In a mower's control box two batteries stand side by side. This part stands behind them and carries the electronics. The datum is the box floor, at the middle of the batteries' rear faces.

- Batteries: together 362 mm wide, 167 mm high and 12 kg. Nothing may stick out toward them. On bumps they can push back with 2 g.
- Motor driver: four M4 points, 142 x 64 mm, centred 105 mm to the right and 86 mm up; body 154 x 84 mm.
- Control board: 140 x 90 mm, on four M3 standoffs 10 mm high, 130 x 80 mm apart, centred 108 mm to the left and 86 mm up.
- A small radio receiver is taped between them.
- Floor: three M6 studs, 19 mm behind the datum, at the middle and 150 mm to each side.
- Free depth behind the batteries: 50 mm.
- Damp air. 400 a year.

One folded angle can be both the electronics' wall and the batteries' backstop. It is 2 mm sheet, laser-cut with one bend: a wall 366 mm wide and 138 mm high, and a 30 mm foot that drops over the floor studs through 7 mm holes. The wall ends about 7 mm above the board's top edge.

Screw heads would press into the battery cases. The M4 studs and M3 standoffs are therefore clinched into round holes from the front, where they end flush. Clinching needs bare metal, as paint would crack and let them loosen. Galvanised DX51D resists the damp without paint.

At 2 g the batteries push with 235 N, about 84 mm up, which bends the wall's foot with 20 N m. The section modulus is 366 × 2² / 6 = 244 mm³, so the stress is 81 MPa, which this soft sheet bears.

The model, in CadQuery:

```python
"""Electrics plate, drawn where it sits in the mower: x to the rear, y to the right, z up. The brief's datum lies at x = 436, y = 0, z = 252."""

import cadquery as cq

SHEET = 2
BOX_X = 355
BOX_FLOOR = 250
FLOOR_Z = BOX_FLOOR + SHEET
BATTERY = (77, 181, 167)  # 12 V 20 Ah
BATTERY_X = BOX_X + 2 * SHEET + BATTERY[0] / 2
PANEL_X, PANEL_Z, PANEL_STUDS = BATTERY_X + BATTERY[0] / 2, 338, (-150, 0, 150)
DRIVER_Y = 105
DRIVER_HOLES = (142, 64)
BOARD_Y = -108
BOARD_HOLES = (130, 80)

plate = (
    cq.Workplane("XZ", origin=(PANEL_X, 0, FLOOR_Z))
    .polyline([
        (0, 0),
        (30, 0),
        (30, SHEET),
        (SHEET, SHEET),
        (SHEET, PANEL_Z + 52 - FLOOR_Z),
        (0, PANEL_Z + 52 - FLOOR_Z),
    ])
    .close()
    .extrude(BATTERY[1] + 2, both=True)
)
plate = plate.edges(
    cq.selectors.NearestToPointSelector((PANEL_X + SHEET, 0, FLOOR_Z + SHEET))
).fillet(SHEET)
plate = plate.edges("<X and <Z").fillet(2 * SHEET)

panel = cq.Workplane("YZ", origin=(PANEL_X, 0, PANEL_Z))
driver_studs = panel.center(DRIVER_Y, 0).rarray(*DRIVER_HOLES, 2, 2).circle(2).extrude(SHEET)
board_posts = (
    cq.Workplane("YZ", origin=(PANEL_X, 0, PANEL_Z))
    .center(BOARD_Y, 0)
    .rarray(*BOARD_HOLES, 2, 2)
    .circle(2.1)
    .extrude(SHEET)
)
panel_studs = (
    cq.Workplane("XY", origin=(0, 0, FLOOR_Z))
    .pushPoints([(PANEL_X + 19, y) for y in PANEL_STUDS])
    .circle(3.5)
    .extrude(SHEET)
)

result = plate.cut(driver_studs).cut(board_posts).cut(panel_studs)
```
